- One sheet of a stator tooth. Twelve teeth, each a stack 35 mm long, close to a ring after winding.
- Frame: aluminium, bored 56 mm, shrunk over the ring; it must still grip at 100 °C.
- Rotor: ten poles, 33.8 mm across its magnets and 34.2 mm over their wrap.
- Coil: 58 turns of wire up to 0.541 mm thick, between 18.5 and 24.5 mm from the motor's axis.
- End insulators: each has a 1.4 mm peg, 26 mm from the axis on the tooth's middle line.
- The teeth must find their places beside each other without a fixture for each joint.
- For 50,000 motors a year, at as many sheets as the stack needs.

At 0.5 mm a stack takes 70 sheets and a motor 840, or 42 million a year, so this is a stamping from M400-50A strip. The strip comes with bonding varnish, which joins the stack when baked.

The sheet is a 30° sector. Its tooth is 5 mm wide. The yoke carries about half the tooth's flux, and at the joint it is 2.6 mm deep. The tip widens to 6.4 mm and leaves slot mouths of 2.7 mm. A 35 mm bore gives a 0.6 mm magnetic gap.

The outside is 56.09 mm across. Aluminium outgrows steel by about 0.05 mm at 100 °C, so 0.04 mm of grip remains.

One yoke edge has a rib of 0.55 mm radius and the other a matching groove, so neighbours locate each other. The 1.5 mm hole takes the insulator's peg and lies in the yoke, where the flux divides.

CAD program (OpenSCAD, mm):

```openscad
// Tooth lamination.

$fn = 96;

SHRINK_FIT = 0.09;  // the frame on the stator; 0.04 is left at 100 C
BORE = 56;
TEETH = 12;
SHEET = 0.5;
STATOR_BORE = 35;
TOOTH_W = 5;
TIP_W = 6.4;
TIP_T = 0.6;
YOKE_X = 24.6;
ROOT_R = 0.4;
RIB_PCD = 53.5;
RIB_R = 0.55;
PEG_X = 26;
PEG_HOLE = 1.5;
COIL_X0 = 18.5;

HALF_PITCH = 180 / TEETH;

function polar(r, angle) = [r * cos(angle), r * sin(angle)];

function arc(r, from, to, steps = 24) =
    [for (i = [0:steps]) polar(r, from + (to - from) * i / steps)];

module tooth_outline() {
    outer = (BORE + SHRINK_FIT) / 2;
    inner = STATOR_BORE / 2;
    tip = sqrt(pow(inner, 2) - pow(TIP_W / 2, 2));
    yoke = YOKE_X * tan(HALF_PITCH);
    tip_angle = asin(TIP_W / 2 / inner);

    // from the yoke, round the root fillet, to the tip
    flank = concat(
        [[YOKE_X, yoke]],
        [for (p = arc(ROOT_R, 0, -90)) p + [YOKE_X - ROOT_R, TOOTH_W / 2 + ROOT_R]],
        [[COIL_X0, TOOTH_W / 2], [tip + TIP_T, TIP_W / 2]]
    );

    polygon(concat(
        arc(outer, -HALF_PITCH, HALF_PITCH),
        flank,
        arc(inner, tip_angle, -tip_angle),
        [for (i = [len(flank) - 1:-1:0]) [flank[i][0], -flank[i][1]]]
    ));
}

linear_extrude(SHEET)
    difference() {
        union() {
            tooth_outline();
            translate(polar(RIB_PCD / 2, HALF_PITCH))
                circle(RIB_R);  // the rib lies in the next tooth's groove
        }
        translate(polar(RIB_PCD / 2, -HALF_PITCH))
            circle(RIB_R);
        translate([PEG_X, 0])
            circle(PEG_HOLE / 2);
    }
```
